A key-driven ring moves the three jaws of a lathe chuck together. Design that ring. Heights are in mm from the chuck's rear face.

- It turns on a hub of 123.97 diameter, in a cavity of 200 diameter, between a front wall at height 59 and a collar at 43.9 (radii 62.1 to 68).
- Jaws: at 120°, with teeth 4.9 thick at 10 spacing, heights 54.5 to 59.5, shifted by a third of the spacing from jaw to jaw. Outer flanks R50, inner flanks hollow R100. At least three teeth per jaw should bear.
- Pinions: ten straight bevel teeth, module 3, pressure angle about 30°, axes radial at height 29, face from radius 71 to 99. Ratio 6.6.
- Seen from the front, turning it anticlockwise must close the jaws, and they must stay set without a lock.
- Overload: 2,110 N m from the pinion, 26.3 kN per jaw.
- Greased; some chips get in.
- 3,000 a year.

The ring needs a hard spiral that is also true. Our shop can't grind a spiral after a quench, so I cut it from wear plate of 450 HB, which needs no quench. It is turned and milled, and the bore and thrust faces are ground.

On the front, a rib 5 mm wide and 4.9 mm high runs from 65 to 95.8 mm radius at 10 mm pitch. That is 1,110 degrees, enough to cross every jaw three times. It widens anticlockwise, so an anticlockwise turn draws the jaws in. Its lead is at most 1.4 degrees, well inside the friction angle. The rib keeps its full width to its round ends, so there is no thin tip to break.

The ratio calls for 66 bevel teeth on the back. At module 3 they make the outside 198 mm, 1 mm clear of the cavity all round. The spiral's top at 58.9 mm and the back at 44 mm leave 0.2 mm of float in all.

CAD program (CadQuery, mm):

```python
"""Scroll."""

from math import acos, asin, atan, cos, degrees, pi, radians, sin, sqrt, tan
import cadquery as cq

EDGE = 0.5
JAW_ANGLES = (-90, 30, 150)
PINION_ANGLES = [a + 60 for a in JAW_ANGLES]  # midway between the jaws
WALL_Z = 59
JOURNAL_D = 124
SLOT_Z = 54  # front face of the ring's plate, from which the spiral rib rises
MODULE, PINION_TEETH, RING_TEETH = 3, 10, 66
ADDENDUM, SHIFT, THICKER, BACKLASH = 0.9, 0.1, 0.12, 0.25  # backlash in mm at the heel
VEE_CUTTER = 60  # it cuts a whole flank of the ring in one pass, and sets the pressure angle
PINION_Z, TOE_R, HEEL_R = 29, 71, MODULE * RING_TEETH / 2
SPACE_ENDS = (0.69, 1.025)  # a tooth space runs out past toe and heel, as shares of the cone's length
PITCH_CONE = atan(PINION_TEETH / RING_TEETH)
PRESSURE = asin(sin(radians(VEE_CUTTER / 2)) / cos(PITCH_CONE))  # about 30 degrees, for broad roots and flat curves on a small pinion
CONE_LENGTH = HEEL_R / cos(PITCH_CONE)
RING_TIP = tan(PITCH_CONE - atan((ADDENDUM - SHIFT) * MODULE / CONE_LENGTH))
SCROLL_D, SCROLL_BACK, FLOAT, SCROLL_EDGE = 2 * HEEL_R, 44, 0.2, 0.3
PITCH, SPIRAL_W, SPIRAL_R, SPIRAL_SWEEP, SPIRAL_STEP = 10, 5, 65, 1110, 30  # the rib is full width to its round ends
SCROLL_TOP = WALL_Z - FLOAT / 2


def polar(radius, angle):
    return radius * cos(radians(angle)), radius * sin(radians(angle))


def turned(points):
    """Revolves a half section of (radius, height) points about Z."""
    return cq.Workplane("XZ").polyline(points).close().revolve(360, (0, 0, 0), (0, 1, 0))


def spiral_radius(angle):
    """Radius of the middle of the scroll's rib."""
    return SPIRAL_R + PITCH * angle / 360


def on_spiral(side, angle, ahead=0):
    """A place beside the middle of the rib."""
    x, y = polar(spiral_radius(angle) + side, angle)
    dx, dy = polar(ahead, angle + 90)
    return x + dx, y + dy


def space_section(plane, size, teeth, cone, shift, thicker):
    """One tooth space on the back cone, about the pitch point: involute flanks and a round root."""
    pitch_r = MODULE * teeth / 2 / cos(cone)
    base_r = pitch_r * cos(PRESSURE)
    width = MODULE * (pi / 2 - 2 * shift * tan(PRESSURE) - thicker) + BACKLASH / 2
    start = width / 2 / pitch_r - tan(PRESSURE) + PRESSURE
    low = tan(acos(min(1, base_r / (pitch_r - (ADDENDUM - shift + 0.05) * MODULE))))
    high = tan(acos(base_r / (pitch_r + (ADDENDUM + shift + 0.2) * MODULE)))
    rolls = [low + (high - low) * (i / 5) ** 0.7 for i in range(6)]  # roll angles of the involute, root to tip
    points = [polar(base_r * sqrt(1 + t * t), degrees(start + t - atan(t))) for t in rolls]
    flank = [(size * (x - pitch_r), size * y) for x, y in points]
    other = [(x, -y) for x, y in flank]
    return (
        cq.Workplane(plane)
        .spline(flank[::-1])
        .tangentArcPoint(other[0], relative=False)
        .spline(other)
        .radiusArc(flank[-1], -size * pitch_r)
        .wire()
        .val()
    )


def tooth_space(teeth, cone, shift, thicker):
    """The space tapers toward the apex, which is the origin; the gear's axis is Z."""
    normal = cq.Vector(sin(cone), 0, cos(cone))
    x_dir = cq.Vector(cos(cone), 0, -sin(cone))
    sections = [
        space_section(cq.Plane(normal * (size * CONE_LENGTH), x_dir, normal), size, teeth, cone, shift, thicker)
        for size in SPACE_ENDS
    ]
    return cq.Solid.makeLoft(sections, True)


RING_GEAR = (RING_TEETH, pi / 2 - PITCH_CONE, -SHIFT, -THICKER)


def scroll_section(front):
    bore, rim = JOURNAL_D / 2, SCROLL_D / 2
    return [(bore + EDGE, SCROLL_BACK), (TOE_R, SCROLL_BACK), (TOE_R, PINION_Z + TOE_R * RING_TIP),
            (rim, PINION_Z + rim * RING_TIP), (rim, front), (bore + SCROLL_EDGE, front),
            (bore, front - SCROLL_EDGE), (bore, SCROLL_BACK + EDGE)]


half = SPIRAL_W / 2

# Archimedean spiral; its round ends lead into the jaws' teeth
rib = cq.Workplane("XY", origin=(0, 0, SLOT_Z)).moveTo(*on_spiral(-half, 0))
for start in range(0, SPIRAL_SWEEP, SPIRAL_STEP):
    rib = rib.threePointArc(on_spiral(-half, start + SPIRAL_STEP / 2), on_spiral(-half, start + SPIRAL_STEP))
rib = rib.threePointArc(on_spiral(0, SPIRAL_SWEEP, half), on_spiral(half, SPIRAL_SWEEP))
for end in range(SPIRAL_SWEEP, 0, -SPIRAL_STEP):
    rib = rib.threePointArc(on_spiral(half, end - SPIRAL_STEP / 2), on_spiral(half, end - SPIRAL_STEP))
rib = rib.threePointArc(on_spiral(0, 0, -half), on_spiral(-half, 0)).wire().extrude(SCROLL_TOP - SLOT_Z)

space = tooth_space(*RING_GEAR).translate(cq.Vector(0, 0, PINION_Z))
spaces = cq.Workplane("XY").newObject([
    space.rotate(cq.Vector(0, 0, 0), cq.Vector(0, 0, 1), PINION_ANGLES[0] + 360 * i / RING_TEETH)
    for i in range(RING_TEETH)
])

result = turned(scroll_section(SLOT_Z)).union(rib).cut(spaces)
```
